In a 5:1 planetary robot joint the fixed ring gear must mesh with three 18-tooth planets round a 12-tooth sun, and hold both carrier bearings in line; ten a year, greased, with 4 N m of reaction. Heights run from the teeth's lower end: the planets (module 0.4, 20°, 8 mm wide, on radius 6.147, for a ring shifted 0.4 module) start at 0.3 mm, a 23 × 4 mm bearing lies from −4.7 to −0.7 mm, and a 32 × 4 mm bearing from 14.5 to 18.5 mm, with the carrier's 21.6 mm flange and 26.8 mm shoulder below it. A rotor of 26.6 mm bore from its floor at −5.2 mm up to 8.9 mm, then 30 mm up to 12.1 mm, turns round it; above, a printed housing offers a face at 15.5 mm, a 34.64 mm bore and four M2 inserts on radius 20.2, with room out to radius 23.3 at the inserts. Its pocket under that face, 35.04 mm across, takes the torque in slots 5.64 mm wide at the inserts and 3.24 mm wide midway between them, these out to radius 21.4. Under the inserts the stator's coils rise to 13.5 mm.

Eighteen-tooth planets round a 12-tooth sun need 12 + 2 × 18 = 48 ring teeth. I use 42CrMo4 as sold at 30 HRC: strong enough without hardening, which would distort a thin ring, and still soft enough to broach. With no wire erosion at hand, the teeth are broached; the bores on both sides are wider than the 20.5 mm root circle, so the tool runs out clear.

The tube is 25.4 mm outside. That leaves 0.6 mm to the rotor cup and 2.4 mm of steel behind the teeth. Its skirt has a 23.01 mm bore, in which the small bearing's outer ring floats. The upper seat is 31.99 mm and holds the large bearing.

Plastic takes the 4 N m, so the load is spread over four lugs, 5.6 mm wide, and four dogs, 3.2 mm wide, on a flange 1.6 mm thick. The countersunk M2 screws in the lugs then only hold it down. A 34.6 mm pilot centres the gear in the housing.

CAD program (build123d, mm):

```python
"""Ring gear. Hangs from the end plate into the rotor. It seats both of the carrier's bearings, so that no print comes between teeth and planets,
and their seals keep the grease in, but for a 0.3 mm gap round the sun's shaft"""

from math import acos, cos, degrees, hypot, pi, radians, sin, tan
from build123d import *

BIG_BEARING = (25, 32, 4)  # 6705-2RS: bore, outside, width
CARRIER_BEARING = (17, 23, 4)  # 6703-2RS
M2_CLEAR = 2.2
M2_SINK_D = 4.7
LEAD_IN = 0.3
TOP_Z = 34
LIP_T = 1.2
OUTPUT_BEARING_Z = TOP_Z - LIP_T - BIG_BEARING[2]
SEAT_D = 34.6  # the ring gear's pilot, round the 6705
MODULE, PRESSURE_ANGLE, SHIFT = 0.4, 20, 0.4  # sun and ring are shifted
THINNING = 0.015
RING_TEETH = 48
ALPHA = radians(PRESSURE_ANGLE)
RING_ROOT_D, RING_BORE = MODULE * (RING_TEETH + 2.5 + 2 * SHIFT), 18.8
CARRIER_Z = 14.3
POST_H = 8.6
PLATE_COLLAR_T = 0.7
CARRIER_PLATE_T = CARRIER_BEARING[2] + PLATE_COLLAR_T
RING_D, RING_NECK_D, RING_NECK_H, RING_FLANGE_D, RING_FLANGE_T = 25.4, 29, 1.8, 35, 1.6
LUG_R, LUG_W, LUG_CORNER, LUG_FILLET, LUG_Z = 20.2, 5.6, 1.5, 1.3, 28.2
DOG_R, DOG_W, DOG_CORNER = 20, 3.2, 0.3  # four dogs between the lugs
RING_THROAT_D, RING_FOOT_D, RING_RECESS, RING_RELIEF = 22.4, 33.6, (27.6, 1.2), (30, 0.3)
RING_SEAT_BORE, RING_SEAT_DEPTH, RING_SEAT_FLOOR = BIG_BEARING[1] - 0.01, 3.8, 1.8  # K7 for the output bearing
SKIRT_BORE, SKIRT_H = CARRIER_BEARING[1] + 0.01, CARRIER_PLATE_T  # H7: the 6703's outer ring stands still and floats
LUG_TOP = LUG_Z + RING_FLANGE_T
RING_H, RING_BLANK_D = OUTPUT_BEARING_Z + RING_SEAT_DEPTH - CARRIER_Z, 2 * LUG_R + LUG_W + 1


def polar(r, angle, z=0):
    return Vector(r * cos(radians(angle)), r * sin(radians(angle)), z)


def rims(builder, *places):
    """The round edges about the piece's axis at each (diameter, height)."""
    circles = builder.edges().filter_by(GeomType.CIRCLE)
    return [e for e in circles for d, z in places
            if abs(2 * e.radius - d) < 1e-3 and (e.arc_center - Vector(0, 0, z)).length < 1e-3]


def half_section(*points):
    """A turned piece's half section, from (diameter, height) corners."""
    with BuildSketch(Plane.XZ) as section:
        Polygon(*[(d / 2, z) for d, z in points], align=None)
    return section.sketch


def flank(teeth, shift, thinning, r0, r1):
    """(radius, half the tooth's angle) along an involute flank, which runs radially inside the base circle."""
    pitch_r = MODULE * teeth / 2
    base_r = pitch_r * cos(ALPHA)
    at_base = (pi / 2 + 2 * shift * tan(ALPHA)) / teeth - thinning / (2 * pitch_r) + tan(ALPHA) - ALPHA
    radii = [r0 + (r1 - r0) * k / 6 for k in range(7)]
    rolls = [acos(min(base_r / r, 1)) for r in radii]
    return [(r, degrees(at_base - tan(a) + a)) for r, a in zip(radii, rolls)]


RING_FLANK = flank(RING_TEETH, SHIFT, -THINNING, RING_BORE / 2 - 0.1, RING_ROOT_D / 2 - 0.04)


def ring_gaps():
    """The gaps that the broach cuts; one lies on +X."""
    side = [polar(r, half) for r, half in RING_FLANK]
    other = [Vector(p.X, -p.Y) for p in side]
    with BuildSketch() as gap:
        with BuildLine():
            Spline(*side)
            ThreePointArc(side[-1], (RING_ROOT_D / 2, 0), other[-1])
            Spline(*other)
            Line(other[0], side[0])
        make_face()
    with BuildSketch() as gaps:
        with PolarLocations(0, RING_TEETH):
            add(gap.sketch)
    return gaps.sketch


def lugged_outline(play=0, dog_r=DOG_R, dog_corner=DOG_CORNER):
    """The ring gear's flange with its four lugs and four dogs; with play and longer dogs, its pocket in the housing."""
    with BuildSketch() as outline:
        Circle(RING_FLANGE_D / 2 + play)
        with Locations(Rot(0, 0, 0), Rot(0, 0, 90)):
            RectangleRounded(2 * LUG_R + LUG_W + 2 * play, LUG_W + 2 * play, LUG_CORNER + play)
            RectangleRounded(2 * dog_r, DOG_W + 2 * play, dog_corner, rotation=45)
        roots = [v for v in outline.vertices() if abs(hypot(v.X, v.Y) - RING_FLANGE_D / 2 - play) < 1e-3]
        fillet(roots, LUG_FILLET - play)
    return outline.sketch


flange, face, shoulder = LUG_Z - CARRIER_Z, LUG_TOP - CARRIER_Z, RING_H - RING_SEAT_DEPTH
foot = shoulder - RING_SEAT_FLOOR
neck = foot - RING_NECK_H
with BuildPart() as ring:
    revolve(half_section(
        (RING_BORE, 0), (SKIRT_BORE, 0), (SKIRT_BORE, -SKIRT_H), (RING_D, -SKIRT_H),
        (RING_D, neck), (RING_NECK_D, neck), (RING_NECK_D, foot), (RING_FOOT_D, foot), (RING_FOOT_D, flange),
        (RING_BLANK_D, flange), (RING_BLANK_D, face), (SEAT_D, face), (SEAT_D, RING_H), (RING_SEAT_BORE, RING_H), (RING_SEAT_BORE, shoulder),
        (RING_RELIEF[0], shoulder), (RING_RELIEF[0], shoulder - RING_RELIEF[1]),
        (RING_RECESS[0], shoulder - RING_RELIEF[1]), (RING_RECESS[0], shoulder - RING_RECESS[1]), (RING_THROAT_D, shoulder - RING_RECESS[1]),
        (RING_THROAT_D, POST_H), (RING_BORE, POST_H)), Axis.Z)
    chamfer(rims(ring, (RING_D, -SKIRT_H), (SKIRT_BORE, -SKIRT_H), (RING_NECK_D, neck), (RING_BORE, 0), (SEAT_D, RING_H), (RING_SEAT_BORE, RING_H)), LEAD_IN)
    with BuildSketch():
        add(lugged_outline())
    extrude(amount=RING_H, both=True, mode=Mode.INTERSECT)
    with Locations(Pos(0, 0, flange) * Rot(180, 0, 0)):
        with PolarLocations(LUG_R, 4):
            CounterSinkHole(M2_CLEAR / 2, M2_SINK_D / 2, depth=RING_FLANGE_T, counter_sink_angle=90)
    # Ten a year would be cut by wire; a shop without wire EDM broaches the teeth
    extrude(ring_gaps(), amount=POST_H, dir=(0, 0, 1), mode=Mode.SUBTRACT)

result = ring.part
```
